Design the piston of a small double-acting air cylinder. Datum: its rear end.
- Bore: 12 mm, hard anodised. The piston stops with its rear end on the bore's floor, and after 5.5 mm with its front end, 14 mm from the datum, on a plug.
- Rear air enters through a 1.2 mm duct in the bore's wall, centred 1.2 mm from the floor.
- Seal: O-ring 9 x 1.5.
- It carries a ring magnet, 11 x 7 x 2 mm, and ahead of it a spring seat with a 7 mm bore. The spring presses both rearward with 18 to 29 N.
- Rod: M3 thread, 6.6 mm engaged, behind a shoulder 11 mm from the datum; ahead of the shoulder it is 3.97 mm in diameter. It pulls with up to 109 N and must not work loose.
- 8 bar, 5 to 60 °C, greased.
- 10,000 a year.

Acetal slides on the anodised bore without a wear ring, and everything here is round, so I turn it from bar. The crown is 11.9 mm. From 20 to 60 °C it grows about 0.04 mm into its 0.1 mm of play. The seal groove's root is 9.35 mm, which squeezes the ring by 12 %, enough to seal without much drag.

An 8 mm boss, 1.2 mm long, meets the bore's floor. It leaves a ring of room for the air from the duct, so the piston can start. Two flats on it, 6 mm apart, hold it while the rod is screwed in.

In front, a 6.8 mm hub carries magnet and spring seat. The thread is blind, with 1.1 mm of acetal left behind it, so no air leaks through. At 109 N it is sheared by about 3.5 MPa. A 3.9 mm socket grips the 3.97 mm rod and locks the thread without glue.

CAD program (build123d, mm):

```python
"""Piston."""

from math import radians, tan
from build123d import *

LEAD_IN = 0.3
M3, M3_PITCH = 3, 0.5
POINT = 140  # the drills' point angle
BORE_D = 12
PLASTIC_PLAY = 0.1
BOSS_D, BOSS_FLATS, BOSS_L, LAND = 8, 6, 1.2, 1.2  # it is held by the flats while the rod is screwed in
SEAL_ROOT = 9.35
SEAL_GROOVE = 1.9
PISTON_HUB_D, PISTON_L = 6.8, 14
SOCKET_D, SOCKET_DEEP = 3.9, 3  # 0.07 tight on the rod, which locks its thread
PISTON_THREAD, PISTON_DRILLED = 11.6, 12.4
CROWN = BOSS_L + 2 * LAND + SEAL_GROOVE
LOW = (Align.CENTER, Align.CENTER, Align.MIN)
HIGH = (Align.CENTER, Align.CENTER, Align.MAX)


def turned(points):
    """A solid of revolution about z, from (diameter, z) corners."""
    with BuildPart() as solid:
        with BuildSketch(Plane.XZ):
            Polygon(*[(d / 2, z) for d, z in points], align=None)
        revolve(axis=Axis.Z)
    return solid.part


def drill_tip(d):
    return d / 2 / tan(radians(POINT / 2))


def tapped_hole(thread, drilled, start=0, d=M3, pitch=M3_PITCH):
    """The room of a blind tapped hole that runs down from z = 0, with a countersunk mouth at start."""
    core = d - pitch
    return turned([(0, -start), (d + 0.2, -start), (d, -start - 0.1), (d, -thread), (core, -thread), (core, -drilled), (0, -drilled - drill_tip(core))])


d = BORE_D - PLASTIC_PLAY
with BuildPart() as piston:
    add(turned([(0, 0), (BOSS_D, 0), (BOSS_D, BOSS_L), (d - 2 * LEAD_IN, BOSS_L), (d, BOSS_L + LEAD_IN), (d, CROWN), (PISTON_HUB_D, CROWN),
                (PISTON_HUB_D, PISTON_L - LEAD_IN), (PISTON_HUB_D - 2 * LEAD_IN, PISTON_L), (0, PISTON_L)]))
    with BuildSketch(Plane.XY.offset(BOSS_L + LAND)):
        Circle(BORE_D / 2)
        Circle(SEAL_ROOT / 2, mode=Mode.SUBTRACT)
    extrude(amount=SEAL_GROOVE, mode=Mode.SUBTRACT)
    with GridLocations(0, BOSS_FLATS + 2, 1, 2):
        Box(BOSS_D, 2, BOSS_L, align=LOW, mode=Mode.SUBTRACT)
    with Locations((0, 0, PISTON_L)):
        Cylinder(SOCKET_D / 2, SOCKET_DEEP, align=HIGH, mode=Mode.SUBTRACT)
        add(tapped_hole(PISTON_THREAD, PISTON_DRILLED, SOCKET_DEEP - 0.1), mode=Mode.SUBTRACT)

result = piston.part
```
